Fingers and dust must be kept out of the gears under a welding positioner's head. The references are the spindle's axis and the underside of its gear.

The head is a box open at the bottom. Its front and rear walls have outer faces 92 mm ahead of and 111 mm behind the axis; they end 10 mm below the gear, and have M4 threads 1 mm below it at x = −125 and +17 mm. On the left a side wall, inner face at x = −136.5 mm, reaches 19 mm down. On the right another cover starts at x = 33 mm, held by four screws of its own. Its cable gland juts 21 mm to the left from there, 59 mm behind the axis, with its top 33 mm below the gear.

A lock nut hangs 14 mm below the gear. The spindle's tail, 55 mm across, hangs 24 mm below it; it turns and is live with welding voltage, while the box is earthed. Spatter falls out of its bore. The cover comes off for greasing. 200 a year.

The left wall and the neighbouring cover already close two sides, so only a floor and two ends are missing. That is a U, laser-cut from 2 mm DC01 and bent twice, with no welded corners.

The ends lap outside the front and rear walls with 0.3 mm of room for paint, and reach 8 mm above the gear's underside. Four 4.5 mm holes meet the M4 threads. Taking out these four screws is not enough to free the cover: after 14 mm its floor meets the neighbour's cable gland, while the ends need 18 mm to clear the walls. For greasing, the neighbouring cover comes off first, with its gland loosened so that the cable slides; then this one drops off downward.

The floor's inner face lies 17 mm below the gear, 3 mm under the lock nut, and its outer face is level with the side wall's edge. The spindle's tail passes through a 59 mm hole. That leaves 2 mm all round, since tail and cover must never touch electrically. The tail stands 5 mm out below the floor, so spatter from the bore drops outside. At 168.7 mm wide, the cover stops 0.4 mm short of each neighbour.

The part in build123d (millimetres):

```python
"""Gear cover, drawn from the head's tilt axis: y = 0 is 11 mm behind the spindle's axis, z = 0 is 34 mm above the gear's underside."""

import math
from build123d import *

SPINDLE_Y = -11  # spindle axis ahead of the tilt axis
PLATE, SHEET = 5, 2  # stock thicknesses; each is bent to an inside radius of one thickness
FIT_GAP = 0.3  # a side, where bent pieces nest: the coat takes half of it, and the screws close the rest
CLEAR = {3: 3.4, 4: 4.5, 5: 5.5, 6: 6.6, 8: 9, 10: 10.5}  # clearance holes by thread
SIDE_X = 143  # inner faces of the stand's side plates, between which the head hangs
FRICTION_T = 1.5
DECK_X = SIDE_X - FRICTION_T  # outer faces of the head's side walls
DECK_FRONT = -103
DECK_REAR = 100
CORNER_GAP = 0.4
COVER_TOP = -26
COVER_SPLIT = 33
GEAR_COVER_Z = -53
COVER_END, COVER_OUT = DECK_X - PLATE - CORNER_GAP, FIT_GAP + SHEET
COVER_FRONT, COVER_REAR = DECK_FRONT - COVER_OUT, DECK_REAR + COVER_OUT
COVER_SCREW_Z = -35
GEAR_COVER_SCREWS = (-125, 17)
TAIL_D = 55
INSULATION = 2
DOWN = (Align.CENTER, Align.CENTER, Align.MAX)
ALONG_Y = Rot(-90, 0, 0)
AGAINST_Y = Rot(90, 0, 0)
ON_SPINDLE = Pos(0, SPINDLE_Y, 0)


def outline(*corners):
    """A closed outline through (x, y), or (x, y, radius) where the corner is round."""
    with BuildSketch() as shape:
        Polygon(*[c[:2] for c in corners], align=None)
        for x, y, radius in [c for c in corners if len(c) == 3]:
            fillet(shape.vertices().sort_by_distance((x, y, 0))[0], radius)
    return shape.sketch


def wall(plane, t, *corners):
    """A flat wall of sheet metal, t thick above its plane."""
    extrude(plane * outline(*corners), t, dir=plane.z_dir)


def fold(plane, t, at, way, angle, span):
    """A bend that leaves the wall at a point, in the direction way; a positive angle folds up. Gives the next wall's plane, with y leading on."""
    start = plane.location * Pos(*at) * Rot(0, 0, way - 90)
    centre = Pos(0, 0, 2 * t if angle > 0 else -t)
    section = start * (Plane.XZ * outline((span[0], 0), (span[1], 0), (span[1], t), (span[0], t)))
    revolve(section, Axis((start * centre).position, Plane(start).x_dir * math.copysign(1, angle)), abs(angle))
    return Plane(start * centre * Rot(angle, 0, 0) * centre.inverse())


def pierce(d, t, *places):
    """Holes through a wall t thick, from each place on its face inward."""
    with Locations(*places):
        Cylinder(d / 2, t, align=DOWN, mode=Mode.SUBTRACT)


def on_covers(xs):
    """Places on a cover's front and rear ends."""
    return [Pos(x, y, COVER_SCREW_Z) * way for y, way in ((COVER_FRONT, AGAINST_Y), (COVER_REAR, ALONG_Y)) for x in xs]


GEAR_COVER_PLACES = on_covers(GEAR_COVER_SCREWS)

t, left, right, front, rear = SHEET, -COVER_END, COVER_SPLIT - CORNER_GAP, COVER_FRONT + 2 * SHEET, COVER_REAR - 2 * SHEET
floor, half, height = Plane.XY.offset(GEAR_COVER_Z), (right - left) / 2, COVER_TOP - GEAR_COVER_Z - 2 * t
with BuildPart() as cover:
    wall(floor, t, (left, front), (right, front), (right, rear), (left, rear))
    for y, way in ((front, 270), (rear, 90)):
        end = fold(floor, t, (left + half, y), way, 90, (-half, half))
        wall(end, t, (-half, 0), (half, 0), (half, height, t), (-half, height, t))
    pierce(CLEAR[4], t, *GEAR_COVER_PLACES)
    pierce(TAIL_D + 2 * INSULATION, t, ON_SPINDLE * Pos(0, 0, GEAR_COVER_Z + t))

result = cover.part
```
